Two survey cameras look down from a drone's bay, carried by this part on soft mounts. Each must lift out by hand.

x from the centre line, y aft from the nose, z from the parting plane:
- Cameras: 120 x 67 x 30 mm, 518 g; 110 x 63 x 27 mm, 352 g. Grips, 28 and 25 mm wide, stand 15 and 9 mm further down at one end. Lens barrels: 55 and 63 mm across, reaching 35 and 26 mm below the bodies.
- Lens axes: x 0, y 319 and 390; 31 and 32 mm from the cameras' bases, 6 mm off mid-width.
- Window glass: z -25. Lens fronts 5 to 8 mm above it.
- Four rubber balls at x ±76, y 312 and 396; each snaps into a 7 mm hole in a 1.6 mm plate with its underside at z 10.
- Sway: 2.5 mm. Stops: side walls 19 mm apart at each ball, end walls at x ±84, keels at z -6.5. A frame stands at y 428.
- Hatch opening: 166 mm wide.
- Landing: 6 g.
- Ten a year.

The cameras differ in size, depth and grip, so the part is two fitted pockets in one frame. Powder-printed PA12 makes that in one piece, without tools.

Between the bodies 4 mm remain. With 0.4 mm play on each side, a shared wall of 3.2 mm fills that; it has two windows to save mass. The 63 mm lens barrel stands 0.5 mm out past its camera's body, towards this wall. A plain 63.8 mm pocket passes it with only 0.3 mm of play in all, which the printing tolerance can use up, and the camera then jams as it is lifted. So that face of the shared wall has a groove at x 0, 12 mm wide, 0.5 mm deep and over the wall's full height; it gives the barrel its 0.4 mm and leaves 2.7 mm of wall. The end walls are 1.2 mm. Shelves under each body's plain end and grip carry foam pads and leave the middle open for the lens. They set the lens fronts 6 and 7 mm above the glass.

Two eyes beside each pocket take a hook-and-loop strap over the camera, so no tool is needed.

Ears with 7 mm holes reach to x ±81.5 and are 14 mm wide, which leaves the 2.5 mm of sway and passes the hatch. At 6 g the cameras weigh 51 N, 13 N an ear. On the longest ear the ball sits 25 mm out from the wall; with two 1.2 mm gussets the ear sees about 9 MPa.

CAD program (CadQuery, mm):

```python
"""Camera cradle. It stays in the aircraft. Each camera lies in a pocket under one strap, and is lifted out by hand for its switch, cell and card."""

import math
import cadquery as cq

SLIDE = 0.4  # play of a strap's thickness in its eye
STANDING = (True, True, False)
VISIBLE_CAMERA, INFRARED_CAMERA = (120, 67, 30, 28, 15, 55, 29, 31), (110, 63, 27, 25, 9, 63, 20, 32)
LENS_Y = (319, 390)
CAMERA_Z = (16, 8)
CAMERA_OFFSET = 6
CAMERA_SIZES = (VISIBLE_CAMERA, INFRARED_CAMERA)
CRADLE_Z, CRADLE_WALL, CRADLE_SIDE, CRADLE_PLAY, EAR_W, EAR_T = (-4, 18), 1.2, 1.6, 0.4, 14, 1.6
PAD_SIZE = (14, 46)
PAD_SQUEEZED = 1.5
GROOVE_W = 12  # in the shared wall, for the lens barrel that stands out past its camera's body
CAMERA_STRAP_W, CAMERA_STRAP_T, CAMERA_STRAP_AT, EYE_Z, EYE_BAR = 12, 1, 13, (6, 10), 2  # beside the ears, and over the pads
BUFFER_X = 76
BUFFER_Y = (312, 396)
BUFFER_Z = -2
BUFFER_H = 12
BUFFER_NECK = 7
CAMERAS = [cq.Location((0, y, z), (0, 0, 1), turn) for y, z, turn in zip(LENS_Y, CAMERA_Z, (0, 180))]


def pad_places(camera):
    """Under the plain end of a camera's face, and under its grip."""
    width, height, _, grip_w, grip_d = camera[:5]
    y = height / 2 - camera[7]
    return [(CAMERA_OFFSET - width / 2 + PAD_SIZE[0] / 2 + 1, y, -PAD_SQUEEZED), (CAMERA_OFFSET + (width - grip_w) / 2, y, -grip_d - PAD_SQUEEZED)]


def strap_place(k):
    """Over the middle of a camera's width, at the height of the parting."""
    return CAMERAS[k] * cq.Location((CAMERA_OFFSET, CAMERA_STRAP_AT, -CAMERA_Z[k]))


def middle(k):
    """The middle of a camera's pocket, at the foot of the cradle."""
    camera = CAMERA_SIZES[k]
    return CAMERAS[k] * cq.Location((CAMERA_OFFSET, camera[1] / 2 - camera[7], CRADLE_Z[0] - CAMERA_Z[k]))


(low, high), ear = CRADLE_Z, BUFFER_Z + BUFFER_H
reach = BUFFER_X + BUFFER_NECK / 2 + 2

cradle = cq.Workplane()
for k, camera in enumerate(CAMERA_SIZES):
    outside = camera[0] + 2 * (CRADLE_PLAY + CRADLE_WALL)
    body = (
        cq.Workplane(cq.Plane(middle(k)))
        .rect(outside, camera[1] + 2 * (CRADLE_PLAY + CRADLE_SIDE))
        .extrude(high - low)
        .edges("|Z")
        .fillet(2)
    )
    # an eye for the strap at each end
    slot = (outside + 2 * (CAMERA_STRAP_T + SLIDE), CAMERA_STRAP_W + 1)
    eyes = (
        cq.Workplane(cq.Plane(strap_place(k) * cq.Location((0, 0, EYE_Z[0]))))
        .rect(slot[0] + 2 * EYE_BAR, slot[1] + 2 * EYE_BAR)
        .extrude(EYE_Z[1] - EYE_Z[0])
        .edges("|Z")
        .fillet(EYE_BAR)
        .faces(">Z")
        .workplane()
        .pushPoints([(way * (outside + slot[0]) / 4, 0) for way in (1, -1)])
        .rect(CAMERA_STRAP_T + SLIDE, slot[1])
        .cutThruAll()
    )
    cradle = cradle.union(body).union(eyes)

# the two middle walls carry little
cradle = cradle.cut(
    cq.Workplane("XZ", origin=(0, sum(LENS_Y) / 2, 0))
    .pushPoints([(x, (low + high) / 2) for x in (-22, 22)])
    .slot2D(38, 14)
    .extrude(8, both=True)
)

# ears, each with two gussets
for y in BUFFER_Y:
    cradle = cradle.union(
        cq.Workplane("XY", origin=(0, y, ear))
        .rect(2 * reach, EAR_W)
        .extrude(EAR_T)
        .edges("|Z")
        .fillet(1)
    )
    for way in (1, -1):
        cradle = cradle.union(
            cq.Workplane("XZ", origin=(0, y + way * (EAR_W - CRADLE_WALL) / 2, 0))
            .polyline([(1 - reach, ear + EAR_T), (reach - 1, ear + EAR_T), (reach - 14, high), (14 - reach, high)])
            .close()
            .extrude(CRADLE_WALL / 2, both=True)
        )

for k, camera in enumerate(CAMERA_SIZES):
    pocket = (camera[0] + 2 * CRADLE_PLAY, camera[1] + 2 * CRADLE_PLAY)
    lead_in = 0.4
    cradle = cradle.cut(cq.Workplane(cq.Plane(middle(k))).box(*pocket, 60, centered=STANDING))
    cradle = cradle.cut(
        cq.Workplane(cq.Plane(middle(k)))
        .workplane(offset=high - low - 1.5)
        .rect(*pocket)
        .workplane(offset=1.5)
        .rect(pocket[0] + 2 * lead_in, pocket[1] + 2 * lead_in)
        .loft()
    )
    for x, y, z in pad_places(camera):  # shelves
        way = math.copysign(1, x)
        edge = CAMERA_OFFSET + way * (camera[0] / 2 + CRADLE_PLAY + CRADLE_WALL / 2)
        inner = x - way * (PAD_SIZE[0] / 2 + 0.5)
        cradle = cradle.union(
            cq.Workplane(cq.Plane(CAMERAS[k] * cq.Location(((edge + inner) / 2, y, z - 1.5))))
            .box(abs(edge - inner), camera[1] + 2, 1.5, centered=STANDING)
        )

# groove that lets this barrel past as the camera is lifted
cradle = cradle.cut(
    cq.Workplane("XY", origin=(0, LENS_Y[1] - INFRARED_CAMERA[5] / 2 - CRADLE_PLAY, 0))
    .box(GROOVE_W, 2, 60, centered=(True, False, True))
)
cradle = cradle.cut(
    cq.Workplane("XY", origin=(0, 0, ear))
    .pushPoints([(way * BUFFER_X, y) for way in (1, -1) for y in BUFFER_Y])
    .circle(BUFFER_NECK / 2)
    .extrude(EAR_T)
)

result = cradle
```
